Lamps in the hall's ceiling glare on a machine's touch screen. This part shades it.

The screen sits on a panel that slopes down from the back of the cabinet's tower.
- Datum: the tower's top rear edge, x outward, z up. The tower is 440 wide.
- The tower's rear face drops 69 from there; then the panel slopes down at 43°.
- The screen's picture is 294 wide, runs from 57 to 223 down the slope and stands 7.5 above the panel.
- The tower is of 2 mm steel sheet.
- It should shade the whole picture from light straight above, and leave it visible to someone standing in front.
- People lean on it: 200 N at the tip.
- No sharp edges or corners.
- 150 a year.

The picture's lower edge lies 223 x cos 43° + 7.5 x sin 43° = 168 out from the tower. The visor reaches 171, so it covers the picture from lamps straight above.

It is one blank of 2 mm DC01, which welds to the tower, laser-cut and folded. The top runs level for 132, then turns up by 32° for the last 46. This fold stiffens the free front edge.

Two cheeks fold down at the sides, flush with the tower's 440. They are 67 deep at the root, where the tower's face offers 69 to weld to, and taper to about 15 near the front, so that the screen can be seen from the side. They carry the load: 200 N x 0.171 m = 34 N m gives about 6 N/mm² at the root. In front of them the sheet alone takes 200 N x 45 mm, at 31 N/mm².

The tip's corners are rounded to 8 and the cut edges broken by 0.3. The cheeks' lower front corners, 126 out and about 15 below the top, are rounded to 8 as well: hands and heads come near the screen there, and pointed corners would miss the brief.

CAD program (FreeCAD, mm):

```python
"""Visor."""

import math
import FreeCAD as App
import Part
from FreeCAD import Vector

EDGE_BREAK = 0.3  # on the cut edges of plates and panels that a hand meets: their blanks are brushed before folding and welding
SHEET, BEND_R = 2, 2
SETBACK = SHEET + BEND_R
CAB_HALF = 220
TOWER_TOP = 1367
NECK_Z = 1298
VISOR, VISOR_TIP, VISOR_LIP, VISOR_ANGLE = 132, 14, 46, 32
Y = Vector(0, 1, 0)


def polar(r, angle):
    return r * math.cos(math.radians(angle)), r * math.sin(math.radians(angle))


def bent(start, corner, end, t, r=BEND_R):
    """The section of a sheet with one bend, whose face outside the bend follows start, corner and end; r is the inside radius."""
    a, b = (corner - start).normalize(), (end - corner).normalize()
    axis = a.cross(b).normalize()
    in_a, in_b = axis.cross(a), axis.cross(b)
    in_mid = (in_a + in_b).normalize()
    centre = corner - a * ((r + t) * math.tan(a.getAngle(b) / 2)) + in_a * (r + t)
    outer = [centre - n * (r + t) for n in (in_a, in_mid, in_b)]
    inner = [centre - n * r for n in (in_b, in_mid, in_a)]
    outline = [
        Part.LineSegment(start, outer[0]),
        Part.Arc(*outer),
        Part.LineSegment(outer[2], end),
        Part.LineSegment(end, end + in_b * t),
        Part.LineSegment(end + in_b * t, inner[0]),
        Part.Arc(*inner),
        Part.LineSegment(inner[2], start + in_a * t),
        Part.LineSegment(start + in_a * t, start),
    ]
    return Part.Face(Part.Wire([c.toShape() for c in outline]))


def break_edges(sheet, t, size):
    """Chamfers the edges where the two sides of a sheet meet its outline."""
    cut = []
    for edge in sheet.Edges:
        middle = edge.valueAt((edge.FirstParameter + edge.LastParameter) / 2)
        sides = [f for f in sheet.Faces if any(edge.isSame(e) for e in f.Edges)]
        n = [f.normalAt(*f.Surface.parameter(middle)) for f in sides]
        if abs(n[0].dot(n[-1])) < 0.1 and abs(edge.Length - t) > 0.01:
            cut.append(edge)
    return sheet.makeChamfer(size, cut)


half, deep = CAB_HALF - SETBACK, TOWER_TOP - NECK_Z
lip = polar(VISOR_LIP, VISOR_ANGLE)

visor = bent(
    Vector(0, -half, -SHEET),
    Vector(VISOR, -half, -SHEET),
    Vector(VISOR + lip[0], -half, lip[1] - SHEET),
    SHEET,
).extrude(Y * (2 * half))
visor = visor.makeFillet(8, [e for e in visor.Edges if e.CenterOfMass.x > VISOR + lip[0] - SHEET and e.Length < 2 * SHEET])
visor = break_edges(visor, SHEET, EDGE_BREAK)

cheek = bent(
    Vector(0, half - 1, 0),
    Vector(0, CAB_HALF, 0),
    Vector(0, CAB_HALF, -deep),
    SHEET,
).extrude(Vector(VISOR - 6, 0, 0))
# the cheeks taper
taper = Part.makePolygon([
    Vector(0, 0, -deep + 2),
    Vector(0, 0, -deep - 1),
    Vector(VISOR, 0, -deep - 1),
    Vector(VISOR, 0, -VISOR_TIP + 2),
    Vector(0, 0, -deep + 2),
])
cheek = cheek.cut(Part.Face(taper).extrude(Y * (CAB_HALF + 1)))
front = [e for e in cheek.Edges if abs(e.CenterOfMass.x - (VISOR - 6)) < 0.01]
cheek = cheek.makeFillet(8, [min(front, key=lambda e: e.CenterOfMass.z)])  # their lower front corners, near hands and heads
cheek = break_edges(cheek, SHEET, EDGE_BREAK)

result = visor.multiFuse([cheek, cheek.mirror(Vector(0, 0, 0), Y)]).removeSplitter()
Part.show(result)
```
